Design the upper half of a robot gripper's housing. It meets a lower half at z = 0; y runs forward from the tool flange, x across. The two halves together hold:

- a bar on the gripper's base, 43.9 wide, 20 thick, y 16 to 28, with 4.5 mm holes at (±14, 22);
- a motor on the y axis, 24 mm across, y 28 to 81, then a flange and plate, 26 wide and 27.6 thick, to y 88;
- a gear frame, 49 wide and 28 thick, y 88 to 134.5, narrowing to 20 in front, with an M3 thread in its top at (0, 131). Axles of 5 mm at (±20, 110) stand 6 mm out of it;
- cranks 16.6 thick with their pinions, swinging out at both sides, y 98 to 131;
- four links 26 thick on 4 mm pins at (±6, 141) and (±16, 134); the inner pins are 40 mm long, the outer ones pass through both halves, with a 7 mm head on top and a clip below;
- a cable sleeve of 5.5 mm entering at x = −39.5, y = 20.

A link pulls with up to 700 N, shared by both halves. 400 a year.

The holes for the links' pins and for the frame's axles must agree closely or the fingers bind, so I mill the case from 6061 in two settings and anodise it black. The axles place the frame; its pocket clears it by 0.3 mm at each side.

Each pocket's depth comes from what lies in it: 14 mm for the frame, 8.5 for the cranks, 13.15 for the links, which leaves them 0.3 mm of side play in all. The bar's pocket is 9.97 mm deep, so the two halves clamp the 20 mm bar before they meet. Over the motor a 4 mm roof remains. The crank and link pockets run out through the sides, where those parts swing.

The case is 26 mm high along the middle. Lower lobes of 15 mm reach out to x = ±45 and make room for the cable. Above the link pocket 12.85 mm of metal holds the pins. An inner pin sits 6.85 mm deep: 350 / (4 × 6.85) = 13 MPa.

Four M4 threads take the lower half's screws; one sunk M3 screw holds the gear frame.

The model, in build123d:

```python
"""Upper case. Half of the gripper's housing; z = 0 is the face on which the halves meet."""

from dataclasses import dataclass
from build123d import *

PITCH = {2: 0.4, 2.5: 0.45, 3: 0.5, 4: 0.7, 5: 0.8, 6: 1, 8: 1, 10: 1.5, 20: 1.5}
CLEARANCE = {2.5: 2.9, 3: 3.4, 4: 4.5, 5: 5.5, 6: 6.6, 8: 9}
BASE_TOP = 16
BAR, BAR_NIP = (44, 20, 12), 0.06  # the cases close on the base's bar so much before they meet
CASE_T, LOBE_T, CASE_EDGE, POCKET_R = 26, 15, 2.5, 3.5
CASE_OUTLINE = ((26, BASE_TOP), (31, 62), (26.5, 88), (26.5, 118), (22.5, 139), (10, 149))
LOBE_OUTLINE = ((44, BASE_TOP), (45, 34), (43, 56), (33, 72), (33, 91), (23, 101))
LOBE_END = 98  # where a lobe runs into the case
CASE_SCREWS = ((14, 22), (20, 78))  # from underneath
CABLE_WAY = (-39.5, 20)
SLEEVE_D = 5.5
MODULE = 1
WHEEL_TEETH = 21
RACK_W = 19
WHEEL_R = MODULE * WHEEL_TEETH / 2
WHEEL = (RACK_W / 2 + WHEEL_R, 110)
AXLE_D = 5
AXLE_L = 40
FRAME_REAR, FRAME_FRONT, FRAME_W, FRAME_T, FRAME_SLOT = 88, 134.5, 49, 28, 17
NOSE_SCREW, NOSE_SINK = (0, 131), 5  # the screw between the two pin heads
LINK_PIVOTS = ((6, 141), (16, 134))
LINK_T = 26
SIDE_PLAY = 0.3
PIN_D = 4
UP = (Align.CENTER, Align.CENTER, Align.MIN)
DOWN = (Align.CENTER, Align.CENTER, Align.MAX)
OVER = Rot(180, 0, 0)


def flipped(places):
    return [place * OVER for place in places]


@dataclass
class Holes:
    """Like holes, each running down the -z of its place. kind: drill, flat (a counterbore), sink, ream, bore or tap."""

    kind: str
    d: float
    depth: float
    places: list
    through: bool = False

    @property
    def pilot(self):
        """Diameter and depth of the drill that goes first."""
        d = {"tap": round(self.d - PITCH.get(self.d, 0), 2), "ream": round(self.d - (0.1 if self.d < 3 else 0.2), 1)}.get(self.kind, self.d)
        more = {"tap": 2 * PITCH.get(self.d, 0), "ream": 1}.get(self.kind, 0)
        return d, self.depth + (0 if self.through else more)


def drill(sets):
    for holes in sets:
        with Locations(*holes.places):
            if holes.kind == "sink":
                Cone(1.5, holes.d - 1.5, holes.d - 3, mode=Mode.SUBTRACT)
                continue
            Cylinder(holes.d / 2, holes.depth, align=DOWN, mode=Mode.SUBTRACT)
            if holes.pilot[1] > holes.depth:
                Cylinder(holes.pilot[0] / 2, holes.pilot[1], align=DOWN, mode=Mode.SUBTRACT)


def mirrored(half, radius, square=()):
    """An outline that is the same on both sides of x = 0, its corners rounded but for those at a y in square."""
    with BuildSketch(mode=Mode.PRIVATE) as outline:
        Polygon(*half, *[(-x, y) for x, y in reversed(half)], align=None)
        fillet([v for v in outline.vertices() if round(v.Y, 3) not in square], radius)
    return outline.sketch


def pair(point, z=0.0):
    return [Pos(side * point[0], point[1], z) for side in (1, -1)]


def case_holes(tapped):
    (rear, front), (inner, outer), cheek = CASE_SCREWS, LINK_PIVOTS, (LINK_T + SIDE_PLAY) / 2
    holes = [
        Holes("ream", AXLE_D, (AXLE_L - FRAME_T) / 2 + 0.5, flipped(pair(WHEEL, FRAME_T / 2))),
        Holes("ream", PIN_D + (-0.02 if tapped else 0.02), AXLE_L / 2 + 0.5 - cheek, flipped(pair(inner, cheek))),
        Holes("ream", PIN_D, CASE_T - cheek, flipped(pair(outer, cheek)), True),
    ]
    if tapped:
        nose = [Pos(*NOSE_SCREW, CASE_T)]
        holes += [Holes("drill", CLEARANCE[3], CASE_T - FRAME_T / 2, nose, True), Holes("flat", 6, NOSE_SINK, nose)]
        return holes + [Holes("tap", 4, 9, flipped(pair(rear, (BAR[1] - BAR_NIP) / 2))), Holes("tap", 4, 9, flipped(pair(front)))]
    screws = pair(rear, CASE_T) + pair(front, CASE_T)
    return holes + [Holes("drill", CLEARANCE[4], CASE_T, screws, True), Holes("flat", 7.5, 8.5, screws)]


tapped = True

with BuildPart() as case:
    extrude(mirrored(CASE_OUTLINE, 8, (BASE_TOP,)), CASE_T)
    chamfer(case.edges().group_by(Axis.Z)[-1].filter_by(lambda edge: edge.center().Y > BASE_TOP + 0.1), CASE_EDGE)
    extrude(mirrored(LOBE_OUTLINE, 6, (BASE_TOP,)), LOBE_T)
    fillet(case.edges().filter_by(Axis.Z).filter_by(lambda edge: abs(edge.center().Y - LOBE_END) < 2), 5.5)
    rooms = (
        (((BAR[0] / 2, 5), (BAR[0] / 2, 32), (29, 32), (29, 22), (42.3, 22), (40.8, 54), (24, 72)), (BAR[1] - BAR_NIP) / 2),  # base bar and wiring
        (((22, BASE_TOP + BAR[2]), (22, 68), (14, 68), (14, FRAME_REAR + 2)), CASE_T - 4),  # motor
        (((FRAME_W / 2 + 0.3, FRAME_REAR - 4), (FRAME_W / 2 + 0.3, 118), (11.5, 127), (11.5, FRAME_FRONT + 2)), FRAME_T / 2),  # gear frame
        (((45, 94), (45, 140)), FRAME_SLOT / 2),  # wheels and cranks
        (((40, 128.5), (40, 160)), (LINK_T + SIDE_PLAY) / 2),  # links
    )
    for half, depth in rooms:
        extrude(mirrored(half, POCKET_R - 0.1), depth, mode=Mode.SUBTRACT)
    with Locations((CABLE_WAY[0] * (1 if tapped else -1), CABLE_WAY[1])):  # the halves squeeze the cable's sleeve here
        Box(SLEEVE_D - 0.5, 14, (SLEEVE_D - 0.5) / 2, align=UP, mode=Mode.SUBTRACT)
    drill(case_holes(tapped))

result = case.part
```
